When a plug is withdrawn from our connector, its lid must swing shut by itself. Please design the spring that does this.

The datum is the hinge axis, a 4 mm pin, with the lid closed. The spring lies round the pin in a hollow of the lid, 10.7 mm in diameter and 21.4 mm wide, open below and behind. One end stands on the round housing, whose top is 17.6 mm below the axis at 9.6 mm to the side. The other presses down on the lid's arm, a flat face 8.3 mm below the axis, through a slot 1.9 mm wide that lets it reach about 12 mm forward.

The lid's weight needs up to 76 N mm, an estimate, and the hinge adds some friction. The lid opens 105 degrees, and does so every time a plug goes in. The spring is exposed to rain and wash-down water. One goes in each connector, so 10,000 a year.

A torsion spring fits round the pin and works directly between housing and lid. I coil it from 1.3 mm stainless spring wire, since it gets wet.

The coil has a mean diameter of 8.8 mm and 12.8 turns. With E = 193,000 MPa, its rate is 193,000 × 1.3⁴ / (64 × 8.8 × 12.8) = 76 N mm per radian, or 1.33 per degree. Wound 65 degrees with the lid closed, it gives 87 N mm against the 76 needed. Wire of 1.2 mm with the same winding would give only 63.

Many turns keep the rate low, so 105 degrees of opening raises the torque only to 226 N mm. The wire then sees 1.12 × 32 × 226 / (π × 1.3³) = about 1,170 MPa, where 1.12 allows for the coil's curvature. That is high, and its life must be tested.

A pitch of 1.5 mm leaves 0.2 mm between turns, so they don't rub, and the coil is 20.6 mm long in the 21.4 mm hollow. Both legs leave it straight, at a tangent. The finger presses 11.6 mm ahead of the pin, with 87 / 11.6 = 7.5 N when closed.

The model shows the spring in place with the lid closed, already wound, with its legs 120 degrees apart. It must be coiled with the finger 65 degrees further down, so that the free legs stand 120 - 65 = 55 degrees apart. Coiled as drawn, it wouldn't press on the closed lid at all.

The model, in FreeCAD:

```python
"""Lid spring, drawn wound, as it sits with the lid closed; free, its finger points 65 degrees further down.

The hinge axis is Z, with X forward and Y up.
"""

import FreeCAD as App
import Part
from FreeCAD import Vector
from math import radians, sqrt, tan

DRAFT = 0.5
SLOPE = tan(radians(DRAFT))
BODY_R = 39
HINGE_Y = 55
ROOF_Z = 40
ARM_Y = 43.2
ARM_T = 3.5
WIRE_D = 1.3
COILS = 13
COIL_R = 4.4
COIL_PITCH = 1.5
FOOT_SLANT, FINGER_SLANT = 45, 15
COIL_ANGLE = COILS * 360 - FOOT_SLANT - FINGER_SLANT
COIL_L = COIL_PITCH * COIL_ANGLE / 360
ORIGIN, Z_AXIS = Vector(0, 0, 0), Vector(0, 0, 1)


def spring_leg(angle, heading, z, rest_y):
    """Root and tip of a leg that leaves the coil at this angle and ends on a face at height rest_y."""
    root = App.Rotation(Z_AXIS, angle).multVec(Vector(COIL_R, 0, z))
    way = App.Rotation(Z_AXIS, heading).multVec(Vector(1, 0, 0))
    return root, root + way * ((rest_y - HINGE_Y + WIRE_D / 2 * abs(way.x) - root.y) / way.y)


FOOT = spring_leg(270 + FOOT_SLANT, 180 + FOOT_SLANT, -COIL_L / 2, sqrt((BODY_R - ROOF_Z * SLOPE) ** 2 - COIL_L**2 / 4))
FINGER = spring_leg(270 - FINGER_SLANT, -FINGER_SLANT, COIL_L / 2, ARM_Y + ARM_T)

# The foot stands on the housing and the finger presses the lid's arm down
turn = Part.makeHelix(COIL_PITCH, COIL_L / COILS, COIL_R).Edges[0]
turns = [
    turn.rotated(ORIGIN, Z_AXIS, 270 + FOOT_SLANT + k * COIL_ANGLE / COILS).translated(
        Vector(0, 0, -COIL_L / 2 + k * COIL_L / COILS)
    )
    for k in range(COILS)
]
foot = Part.LineSegment(FOOT[1], FOOT[0]).toShape()
finger = Part.LineSegment(FINGER[0], FINGER[1]).toShape()
profile = Part.Wire([Part.Circle(FOOT[1], FOOT[0] - FOOT[1], WIRE_D / 2).toShape()])
spring = Part.Wire([foot, *turns, finger]).makePipeShell([profile], True, False)

result = spring
Part.show(result)
```
